Each jaw of a 500 A welding clamp presses one of these on the work. Both jaws use the same piece, so we need 100,000 a year.

Measure from the axis of the M8 bolt that holds it, forward being toward the jaw's tip:
- It lies on a copper braid, 20 mm wide and 2 mm thick, that ends 10 mm forward. Under the braid is the jaw's steel back, 1.5 mm thick.
- The bolt's head is 13 mm across and 5 mm high, and must not touch flat work.
- The back has a notch, 6.3 mm wide, from 14.5 to 17.5 mm forward, to stop rotation.
- The jaws' centre plane is 13.3 mm above the braid at the bolt and drops 10° going forward. Shut, the two contacts meet there behind the bolts.
- The jaws are 30 and 33.5 mm wide inside.
- It carries 148 A continuous and 35 to 100 N, depending on the work's thickness, on lightly scaled steel.

Copper strip, 20 x 1.5 mm, gives 30 mm² and about 5 A/mm². The piece is parted from strip of its own width and bent on a multi-slide, so every bend runs straight across.

The pierced flat takes the bolt's head between two arches. Their round crests put the force on a line, which rubs through scale. The rear crest stands 15.3 mm above the braid, on the centre plane, and is the closing stop. The front one stands 10 mm high, 1 mm short of that plane, so the rear pair always meets first. Both are well above the head, whose top is at 6.5 mm.

The rear leg ends in a flat toe on the braid. The front leg passes the braid's end and stands on the steel back, with a 6 mm tongue in the notch. One bolt is then enough.

The part in FreeCAD (millimetres):

```python
"""Contact."""

import FreeCAD as App
import Part
from FreeCAD import Vector
from math import copysign, cos, radians, sin

SHEET = 1.5
JAW_SLOPE = 10  # of each back to the centre line, when shut
PIVOT_Z = 30
BOLT_X, BOLT_HOLE = 75, 8.4
KEY_W = 6
BRAID_T = 2
CONTACT_W = 20
CONTACT_Z = SHEET + BRAID_T
FLAT_X, ROOT_R, TOE = 6.6, 1.2, 2
REAR, FRONT = (-1, 95, 3, 170, 0), (1, 90, 3.1, 180, 2)  # arches: side, bend at the root, inside radius, bend, gap between the shut crests


def arm(side, lean, radius, bend, gap):
    """One side of a contact from its flat outward, as bends: angle (up is +), inside radius, straight after it.
    The crest stands gap / 2 off the centre line. The front leg stands on the lever's back, the rear one lays a toe on the strap."""
    rise, fall, slope, reach = radians(lean), radians(bend - lean), radians(JAW_SLOPE), ROOT_R + radius + SHEET
    x, z = BOLT_X + side * (FLAT_X + reach * sin(rise)), SHEET + ROOT_R - reach * cos(rise)
    riser = ((PIVOT_Z - CONTACT_Z - z) * cos(slope) - x * sin(slope) - radius - SHEET - gap / 2) / sin(rise + side * slope)
    drop = z + riser * sin(rise) + radius * cos(fall)
    if side > 0:
        return [(lean, ROOT_R, riser), (-bend, radius, drop + BRAID_T)]
    return [(lean, ROOT_R, riser), (-bend, radius, (drop - (ROOT_R + SHEET) * (1 - cos(fall))) / sin(fall)), (bend - lean, ROOT_R, TOE)]


def strip(side, *arch):
    """One side of the contact, swept along the middle of the sheet."""
    point = Vector(side * FLAT_X, 0, SHEET / 2)
    middle = [Part.LineSegment(Vector(0, 0, SHEET / 2), point).toShape()]
    heading = 0 if side > 0 else 180
    for angle, radius, straight in arm(side, *arch):
        turn = side * angle
        r = copysign(radius + SHEET / 2, turn)
        start = radians(heading)
        halfway, bent = [
            point + Vector(r * (sin(a) - sin(start)), 0, r * (cos(start) - cos(a)))
            for a in (radians(heading + turn / 2), radians(heading + turn))
        ]
        middle.append(Part.Arc(point, halfway, bent).toShape())
        heading += turn
        point = bent + Vector(cos(radians(heading)), 0, sin(radians(heading))) * straight
        middle.append(Part.LineSegment(bent, point).toShape())
    section = Part.makePolygon([
        Vector(0, -CONTACT_W / 2, 0),
        Vector(0, CONTACT_W / 2, 0),
        Vector(0, CONTACT_W / 2, SHEET),
        Vector(0, -CONTACT_W / 2, SHEET),
        Vector(0, -CONTACT_W / 2, 0),
    ])
    return Part.Wire(middle).makePipeShell([section], True, False)


contact = strip(*REAR).fuse(strip(*FRONT))
# the tongue on the front leg
leg_x = FLAT_X + ROOT_R + SHEET + 2 * FRONT[2]
contact = contact.fuse(Part.makeBox(SHEET, KEY_W, SHEET, Vector(leg_x, -KEY_W / 2, -BRAID_T - SHEET)))
contact = contact.cut(Part.makeCylinder(BOLT_HOLE / 2, SHEET)).removeSplitter()

result = contact
Part.show(result)
```
